This robot link joins shoulder to elbow; 3,000 a year, amid weld spatter. From the shoulder axis (x forward, y left from the robot's mid-plane, z along the link), the shoulder drive's 250 mm disc bears at y 220 on 18 M16 at radius 86, with 12.25 kN·m; the elbow drive's 224 mm disc at y 268, z 1,075 on 20 M16 at radius 88, with 9.3 kN·m. A balancer's eye, 40 wide about y 205, with a 43 mm round neck out to 51 mm from the pin and 1 mm of float to each side, pulls 28 kN on a 40 mm pin at x −202, z 36. A 54 mm cable sleeve enters from the left near z 390 and leaves near z 730; clamp plates sit at (10, 340, 195) and (−15, 322, 885) on M10 pairs 36 apart, a cover at y 347. Stops act 1.5° past −60/+76° (fixed buffers at y 91: x −212, z 100 and x 234, z −67) and −233/+79° (elbow blocks, radius 184, y 170).

Bending and twist together ask for a closed box, and the cables need its inside. I cast it in ductile iron with walls of about 10 mm. At mid-length the box is roughly 208 × 204. The drive's 12.25 kN·m and the balancer's 5.6 kN·m (28 kN at 0.2 m) together give at most about 36 MPa.

The cables pass through two windows, about 73 mm wide at the outer face, in the left wall. That is near the neutral axis for lifting loads. The casting's core hangs in the same openings, so it needs no others there. A thick bead inside each window makes up for the cut when the arm twists.

Each drive disc sits in a 4 mm deep pilot with 0.04 mm of play. The pilots centre the joints and the screws carry torque by friction. The balancer pin is held on one side only, so its lug is bored 86 mm deep. The lug's inner face stays rough, and is cast at y 230, level with the floor of the eye's 78 mm pocket. The eye's neck reaches y 226.5 and can float 1 mm further, to y 227.5, which leaves 2.5 mm free. With the usual 3 mm of stock the face would lie at y 227, and the two could rub. The shoulder's stop lug is cored out to 12 mm walls, because a solid lump there would be hard to feed with metal.

The part in build123d (millimetres):

```python
"""Upper arm."""

import math
from functools import cache
from typing import NamedTuple
from build123d import *

SHOULDER_X, SHOULDER_Z = 312, 670
UPPER_ARM = 1075
TRAVEL = {"J1": (-185, 185), "J2": (-60, 76), "J3": (-233, 79), "J4": (-360, 360), "J5": (-125, 125), "J6": (-360, 360)}
OVERRUN = 1.5  # degrees from the ends of J1, J2 and J3 to their stops
X, Y, Z = Vector(1, 0, 0), Vector(0, 1, 0), Vector(0, 0, 1)
STOCK = 3  # on the machined faces of castings
DRAFT = 1.5
LEAD = 0.8  # lead-in chamfer
PILOT_PLAY = 0.04  # a pilot over its spigot, which is h7
CUTTER_R = 10  # corner of a milled flat
TAPER = 0.1  # of tapered holes, on the diameter; this part has none
PITCH = {4: 0.7, 5: 0.8, 6: 1, 8: 1.25, 10: 1.5, 12: 1.75, 16: 2, 20: 2.5, 24: 3}
TAP_DRILL = {4: 3.3, 5: 4.2, 6: 5, 8: 6.8, 10: 8.5, 12: 10.2, 16: 14, 20: 17.5}
CLEARANCE = {4: 4.5, 5: 5.5, 6: 6.6, 8: 9, 10: 11, 12: 13.5, 16: 17.5}
COUNTERBORE = {6: 11, 8: 15, 10: 18, 12: 20, 16: 26}


class Holes(NamedTuple):
    """Equal holes, drilled into a face that looks along way."""
    name: str
    way: Vector
    at: list
    d: float
    depth: float
    size: int = 0  # of the thread
    thread: float = 0  # its depth
    sink: tuple = ()  # counterbore or spot face: diameter, and how high it is cleared above the point
    reamed: bool = False
    mouth: float = 0  # of a taper that runs out into the drilled hole

    @property
    def drill(self):
        return round(self.d - (0.2 if self.d <= 13 else 0.5), 1) if self.reamed else self.d


class Seat(NamedTuple):
    """A round seat or face: at is the middle of its floor, and core the diameter that the cutter leaves alone."""
    name: str
    way: Vector
    at: tuple
    d: float
    depth: float
    core: float = 0
    fit: bool = False  # finished, with a lead-in
    solid: bool = False  # not cored in the casting
    clip: tuple = ()  # circlip groove: diameter, height above the floor, width
    groove: bool = False  # cut from the solid, hardly wider than the cutter


class Flat(NamedTuple):
    """A milled pad: size is (width, height) about at, or a list of corners."""
    name: str
    way: Vector
    at: tuple
    size: tuple
    depth: float = STOCK + 1

    @property
    def corners(self):
        return self.size if isinstance(self.size, list) else box_corners(-self.size[0] / 2, self.size[0] / 2, -self.size[1] / 2, self.size[1] / 2, CUTTER_R)


def facing(way, at=(0, 0, 0)):
    return Plane(origin=at, x_dir=Y if abs(way.X) > 0.5 else X, z_dir=way)


def ring(way, centre, radius, count, start=0, skip=()):
    return [(facing(way, centre).location * Rot(0, 0, start + 360 * k / count) * Pos(radius, 0)).position for k in range(count) if k not in skip]


def swung(x, y, angle):
    """The point, turned anticlockwise about the origin."""
    return tuple(Vector(x, y).rotate(Axis.Z, angle))[:2]


def tapped(name, way, at, size, grip, through=False):
    """For screws that reach grip deep, or through a wall of that thickness."""
    thread = grip + 2 * PITCH[size]
    return Holes(name, way, at, TAP_DRILL[size], thread + (2 if through else 3) * PITCH[size], size, thread)


def clear(name, way, at, size, wall, sunk=0):
    """Clearance holes; the heads bear at the points given."""
    return Holes(name, way, at, CLEARANCE[size], wall + 1, sink=(COUNTERBORE[size], sunk) if sunk else ())


def outline(corners):
    """A sketch through corners (x, y) or (x, y, radius)."""
    clockwise = sum(a[0] * b[1] - a[1] * b[0] for a, b in zip(corners, corners[1:] + corners[:1])) < 0
    with BuildSketch() as sketch:
        Polygon(*[c[:2] for c in (corners[::-1] if clockwise else corners)], align=None)
        for x, y, radius in (c for c in corners if len(c) > 2):
            fillet(sketch.vertices().sort_by_distance((x, y, 0))[0], radius)
    return sketch.sketch


def box_corners(x0, x1, y0, y1, *radius):
    return [(x0, y0, *radius), (x1, y0, *radius), (x1, y1, *radius), (x0, y1, *radius)]


def turned(profile, plane=Plane.XY, mode=Mode.ADD):
    """Revolves corners (radius, height) about the plane's normal."""
    return revolve(plane.location * Plane.XZ.location * outline(profile), Axis(plane.origin, plane.z_dir), mode=mode)


def prism(corners, plane, height, draft=0, edge=0, mode=Mode.ADD):
    """An outline raised from the plane, with draft and a rounded top edge."""
    with BuildPart() as block:
        extrude(outline(corners), height, dir=Z, taper=draft)
        if edge:
            fillet(block.faces().sort_by(Axis.Z)[-1].edges(), edge)
    placed = plane.location * block.part
    if mode != Mode.PRIVATE:
        add(placed, mode=mode)
    return placed


def cut_of(feature):
    if isinstance(feature, Flat):
        return [prism(feature.corners, facing(feature.way, feature.at), feature.depth, mode=Mode.PRIVATE)]
    r = feature.d / 2
    if isinstance(feature, Seat):
        top, inner = feature.depth, feature.core / 2
        mouth = [(r, top - LEAD), (r + LEAD, top)] if feature.fit else [(r, top)]
        if feature.clip:
            d, low, width = feature.clip
            mouth = [(r, low), (d / 2, low), (d / 2, low + width), (r, low + width), *mouth]
        return [turned([(inner, 0), (r, 0), *mouth, (inner, top)], facing(feature.way, feature.at), Mode.PRIVATE)]
    pilot = feature.drill / 2
    profile = [(0, -feature.depth - 0.6 * pilot), (pilot, -feature.depth)] if feature.d <= 25 else [(0, -feature.depth), (r, -feature.depth)]
    profile += [(pilot, 0.5 - feature.depth), (r, 0.5 - feature.depth)] if feature.reamed and feature.d <= 25 else []
    profile += [(r, -feature.thread), (feature.size / 2, -feature.thread), (feature.size / 2, 0)] if feature.size else [(r, 0)]
    if feature.mouth:
        profile[-1:] = [(r, (feature.d - feature.mouth) / TAPER), (feature.mouth / 2, 0)]
    profile += [(feature.sink[0] / 2, 0), (feature.sink[0] / 2, feature.sink[1]), (0, feature.sink[1])] if feature.sink else [(0, 0)]
    drill = turned(profile, mode=Mode.PRIVATE)
    return [facing(feature.way, p).location * drill for p in feature.at]


def machine(features):
    if features:
        add([cut for feature in features for cut in cut_of(feature)], mode=Mode.SUBTRACT)


class Reducer(NamedTuple):
    """A cycloidal reducer, from the face that its case is bolted to toward its output"""
    outside: float
    spigot_d: float
    spigot: float
    flange: float
    nose: float
    carrier_d: float
    out: float
    case_bolts: tuple  # radius, count, size
    carrier_bolts: tuple
    input_d: float
    bore: float
    face_seal: float = 0  # radius of the O-ring in the carrier's face
    ports: tuple = ()  # the ways that the grease ports in the case's rim look


J2_RV = Reducer(325, 284, 15, 45, 55, 250, 130, (152, 24, 12), (86, 18, 16), 52, 0, 66)
J3_RV = Reducer(300, 256, 37, 44, 26, 224, 86, (139, 24, 10), (88, 20, 16), 52, 0, 66)
CARRIER_PILOT = 4


def carrier_ring(rv, way, centre):
    radius, count, _ = rv.carrier_bolts
    return ring(way, centre, radius, count, 180 / count)


def tooling(way, at, wall):
    """Holes by which the casting is screwed down for machining"""
    return Holes("tooling holes", way, at, 8, wall)


def grease_port(name, way, at, wall):
    """A spot-faced M10 port for a nipple or a drain plug."""
    return Holes(name, way, at, TAP_DRILL[10], max(wall, 22), 10, 12 if wall > 18 else 18, (20, 8))


def zero_mark(way, at):
    """The marks of two links line up at their axis's zero, which tells the encoder its turn"""
    return Holes("zero mark", way, [Vector(at) + way], 3, 2.5)


J2_CASE_Y = 90
PIN_D = 40
PIN_BOLT_R = 30
BUFFER_D, BUFFER_H, BUFFERS = 50, 28, [(100, 91, 742), (546, 91, 575)]
ARM_PARTING, ARM_WALL = 265, 10
HUB_R, HUB_Y = 172, (150, 300)
HEAD_R, HEAD_Y = 153, (239, 305)
J2_OUT_Y = J2_CASE_Y + J2_RV.out
J3_CASE_Y = 182
J3_OUT_Y = J3_CASE_Y + J3_RV.out
HUB_BOLT_Y, HEAD_BOLT_Y = 266, 290
ARM_ROWS = [  # z, rear, front, inner, outer, corner
    (0, -156, 160, 156, 294, 26), (110, -128, 150, 154, 312, 30), (220, -98, 135, 149, 333, 30), (350, -88, 126, 134, 344, 30), (480, -82, 126, 142, 346, 30),
    (610, -76, 130, 162, 343, 30), (740, -72, 136, 174, 334, 30), (850, -80, 139, 180, 322, 30), (950, -112, 143, 190, 308, 28), (1060, -140, 144, 200, 298, 26)]
ARM_ROOM = (128, 902)
ARM_WINDOWS = [(-5, 300, 480), (42, 630, 830)]  # x, from z, to z
WINDOW_W = 76
WINDOW_Y = (285, 395)  # a window's core, from inside its bead to the end of its print
BEAD_W, BEADS = 30, [(319, 1), (303, -5)]  # an inside bead rims each window, and runs into the nearer side wall: its width; y of its crest at the window's middle, and its lean
CRANK, CRANK_ANGLE = 205, 10
CRANK_AT = (-CRANK * math.cos(math.radians(CRANK_ANGLE)), CRANK * math.sin(math.radians(CRANK_ANGLE)))
LUG_R, LUG_Y = 47, (230, 316)
LOWER_PAD, UPPER_PAD = (10, 340, 195), (-15, 322, 885)
PAD_SCREW = 18  # from the middle of a pad
ARM_COVER_Y, ARM_COVER_CORNERS = 347, [(40, 370, 8), (64, 370, 8), (84, 520, 100), (74, 622, 10), (-20, 622, 10), (-52, 452, 10), (40, 452, 10)]
ARM_COVER_SCREWS = [(53, 384), (60, 608), (-8, 608)]
J2_LUG_Y = (66, 178)
J2_LUG_WALL, J2_LUG_CORE = 12, [(-4, 241, 6), (107, 228, 8), (101, 204, 8), (7, 223, 6)]  # the arm's core reaches into the stop lug
J3_BLOCK, J3_BLOCK_R, J3_BLOCK_Y = (31.75, 32, 19.05), 184, 160  # a block: radially, along the way, high
J3_SHOULDER = (212, 26, 17)  # out to that radius, thick, high
J3_BLOCK_ANGLE = sum(TRAVEL["J3"]) / 2 + 90  # the middle of the arc that the upper arm does not sweep


def crank(y):
    return (CRANK_AT[0], y, CRANK_AT[1])


def j2_lug():
    """Corners (x, z): each flank lies flat on a buffer just past an end of J2's range."""
    return [(*swung(x - SHOULDER_X + edge * BUFFER_D / 2, z + BUFFER_H - SHOULDER_Z, limit + side * OVERRUN), 3)
            for (x, _, z), limit, side in zip(BUFFERS, TRAVEL["J2"], (-1, 1)) for edge in (-1, 1)]


def j3_lug():
    """Corners (x, z): each flank lies flat on one of the elbow's blocks just past an end of J3's range."""
    apart = J3_BLOCK_ANGLE + 90 - TRAVEL["J3"][1] - OVERRUN
    flank = [swung(J3_BLOCK_R + out, -J3_SHOULDER[1] / 2 - J3_BLOCK[1], apart) for out in (-16, 16)]
    return [(side * across, UPPER_ARM - down, 2) for side in (1, -1) for down, across in flank[::side]]


def from_left(corners):
    """Corners (x, z) in the plane that faces +y."""
    return [(c[0], -c[1], *c[2:]) for c in corners]


def arm_loft(wall=0):
    lean = math.tan(math.radians(DRAFT))
    sections = []
    for z, x0, x1, y0, y1, r in ARM_ROWS:
        x0, x1, y0, y1, r = x0 + wall, x1 - wall, y0 + wall, y1 - wall, r - wall
        a, b = (ARM_PARTING - y0) * lean, (y1 - ARM_PARTING) * lean
        sections.append(Pos(0, 0, z) * outline([(x1, ARM_PARTING), (x1 - b, y1, r), (x0 + b, y1, r), (x0, ARM_PARTING), (x0 + a, y0, r), (x1 - a, y0, r)]))
    return loft(sections, mode=Mode.PRIVATE)


@cache
def arm_skin():
    hub, head = facing(Y), facing(Y, (0, 0, UPPER_ARM))
    with BuildPart() as skin:
        add(arm_loft())
        turned([(0, HUB_Y[0]), (HUB_R - 3, HUB_Y[0], 6), (HUB_R, ARM_PARTING), (HUB_R - 1, HUB_Y[1], 24), (0, HUB_Y[1])], hub)
        turned([(0, HEAD_Y[0] - 20), (HEAD_R - 1.2, HEAD_Y[0] - 20), (HEAD_R, ARM_PARTING), (HEAD_R - 1, HEAD_Y[1], 22), (0, HEAD_Y[1])], head)
        x, z = CRANK_AT
        for way, height, edge in ((-Y, ARM_PARTING - LUG_Y[0], 0), (Y, 28, 8)):  # the inner face stays as cast, clear of the neck of the balancer's eye
            lug = [(-110, -70), (x - LUG_R - 1, z - 34, LUG_R), (x - LUG_R - 1, z + 40, LUG_R), (-85, 150)]
            prism([(c[0], -way.Y * c[1], *c[2:]) for c in lug], facing(way, (0, ARM_PARTING, 0)), height, DRAFT, edge)
        turned([(0, ARM_PARTING), (LUG_R - 2, ARM_PARTING), (LUG_R - 5, LUG_Y[1] + STOCK), (0, LUG_Y[1] + STOCK)], facing(Y, crank(0)))
        for pad in (LOWER_PAD, UPPER_PAD):
            prism(box_corners(-36, 36, -20, 20, 12), facing(Y, Vector(pad) - Y * 24), 24 + STOCK, 5)
        prism(from_left(ARM_COVER_CORNERS), facing(Y, (0, ARM_COVER_Y - 9, 0)), 9 + STOCK, DRAFT)
        prism(from_left(j2_lug()), facing(Y, (0, J2_LUG_Y[0], 0)), J2_LUG_Y[1] - J2_LUG_Y[0], -DRAFT)
        room = J2_RV.spigot_d / 2 + 4
        turned([(0, 100), (room + 4, 100), (room, J2_OUT_Y - CARRIER_PILOT - STOCK, 8), (0, J2_OUT_Y - CARRIER_PILOT - STOCK)], hub, Mode.SUBTRACT)
        turned([(0, 360), (165, 360), (135, HUB_Y[1]), (104, HUB_BOLT_Y + 10), (103, HUB_BOLT_Y + STOCK), (69, HUB_BOLT_Y + STOCK), (67, HUB_BOLT_Y + 18, 5), (0, HUB_BOLT_Y + 18)], hub, Mode.SUBTRACT)
        room = J3_RV.spigot_d / 2 + 4
        turned([(0, 150), (HEAD_R + 7, 150), (HEAD_R + 3, HEAD_Y[0]), (room + 1, HEAD_Y[0]), (room, J3_OUT_Y - CARRIER_PILOT - STOCK, 4), (0, J3_OUT_Y - CARRIER_PILOT - STOCK)], head, Mode.SUBTRACT)
        for side, drop in ((170, 80), (-170, 120)):
            prism(box_corners(0, side, -drop, 0), facing(-Y, (0, HEAD_Y[0], UPPER_ARM)), 60, -DRAFT, mode=Mode.SUBTRACT)
        turned([(0, 200), (16.5, 200), (15, ARM_PARTING), (16.5, 330), (0, 330)], facing(Y, crank(0)), Mode.SUBTRACT)
        turned([(0, 340), (125, 340), (106, HEAD_BOLT_Y + STOCK), (68, HEAD_BOLT_Y + STOCK), (56, HEAD_BOLT_Y - 6, 10), (0, HEAD_BOLT_Y - 6)], head, Mode.SUBTRACT)
        prism(from_left(j3_lug()), facing(Y, (0, J3_BLOCK_Y + 4.5, 0)), 28, -DRAFT)
    return skin.part


@cache
def arm_room():
    with BuildPart() as room:
        add(arm_loft(ARM_WALL))
        prism(box_corners(-200, 200, 100, 400), Plane.XY.offset(ARM_ROOM[0]), ARM_ROOM[1] - ARM_ROOM[0], mode=Mode.INTERSECT)
        turned([(0, 100), (168, 100), (166, 232, 8), (0, 232)], facing(Y), Mode.SUBTRACT)
        turned([(0, 274), (142, 274), (164, 296), (184, 360), (0, 360)], facing(Y), Mode.SUBTRACT)
        turned([(108, 226, 6), (HUB_R - 12, 226, 6), (HUB_R - 12, 288, 14), (138, 288, 6), (108, 262, 6)], facing(Y))
        floor = J2_LUG_Y[0] + J2_LUG_WALL
        prism(from_left(J2_LUG_CORE), facing(Y, (0, floor, 0)), J2_LUG_Y[1] - floor, -DRAFT)
        for (x, z0, z1), (crest, lean) in zip(ARM_WINDOWS, BEADS):
            wide, long = WINDOW_W / 2 + BEAD_W + 8, (z1 - z0) / 2 + BEAD_W + 8
            prism(box_corners(-wide - 20, wide + 20, -long, long, 60), Plane((x + math.copysign(20, x), crest, (z0 + z1) / 2), X, (-Y).rotate(Axis.X, -lean)).offset(-30), 30, 25, 8, Mode.SUBTRACT)
            prism(box_corners(x - WINDOW_W / 2, x + WINDOW_W / 2, -z1, -z0, 34), facing(Y, (0, WINDOW_Y[0], 0)), WINDOW_Y[1] - WINDOW_Y[0], DRAFT)
    return room.part


@cache
def arm_casting():
    with BuildPart() as casting:
        add(arm_skin())
        add(arm_room(), mode=Mode.SUBTRACT)
    return casting.part


DRAINS = [(0, HUB_BOLT_Y + 17, -30), (15, HEAD_BOLT_Y - 7, UPPER_ARM + 36)]
ARM_CUTS = [
    *[cut for name, rv, y, z in (("J2", J2_RV, J2_OUT_Y, 0), ("J3", J3_RV, J3_OUT_Y, UPPER_ARM)) for cut in (
        Seat(f"{name} pocket floor", -Y, (0, y - CARRIER_PILOT, z), rv.carrier_d + 20, STOCK + 1),
        Seat(f"{name} carrier seat", -Y, (0, y, z), rv.carrier_d + PILOT_PLAY, CARRIER_PILOT, fit=True))],
    Seat("room for the rod's eye", -Y, crank(LUG_Y[0]), 78, LUG_Y[0] - HUB_Y[0] + 2),
    Seat("J2 screw face", Y, (0, HUB_BOLT_Y, 0), 202, STOCK + 1, 142),
    clear("J2 carrier screws", Y, carrier_ring(J2_RV, Y, (0, HUB_BOLT_Y, 0)), 16, HUB_BOLT_Y - J2_OUT_Y),
    Seat("J3 screw face", Y, (0, HEAD_BOLT_Y, UPPER_ARM), 208, STOCK + 1, 120),
    clear("J3 carrier screws", Y, carrier_ring(J3_RV, Y, (0, HEAD_BOLT_Y, UPPER_ARM)), 16, HEAD_BOLT_Y - J3_OUT_Y),
    *[grease_port("drain", Y, [at], wall) for at, wall in zip(DRAINS, (65, 18))],
    Seat("crank boss", Y, crank(LUG_Y[1]), 90, STOCK + 1),
    Seat("crank pin bore", Y, crank(LUG_Y[0] - 2), PIN_D, LUG_Y[1] - LUG_Y[0] + 2, fit=True, solid=True),
    tapped("crank pin screws", Y, ring(Y, crank(LUG_Y[1]), PIN_BOLT_R, 4, 45), 6, 12),
    *[cut for pad in (LOWER_PAD, UPPER_PAD) for cut in (Flat("clamp pad", Y, pad, (80, 46)), tapped("clamp plate screws", Y, ring(Y, pad, PAD_SCREW, 2), 10, 24, True))],
    Flat("cover pad", Y, (16, ARM_COVER_Y, 496), (146, 262)),
    tapped("cover screws", Y, [(x, ARM_COVER_Y, z) for x, z in ARM_COVER_SCREWS], 6, 15, True),
]
ARM_MARKS = [zero_mark(X, (HUB_R - 2.5, HUB_Y[0] + 12, 0)), zero_mark(-X, (0.5 - HEAD_R, HEAD_Y[0] + 8, UPPER_ARM))]
ARM_JIG = [tooling(Y, [(x, 200, z) for x, z0, z1 in ARM_WINDOWS for z in (z0 + 45, z1 - 45)], 70)]

with BuildPart() as arm:
    add(arm_casting())
    machine(ARM_JIG + ARM_CUTS + ARM_MARKS)

result = arm.part
```
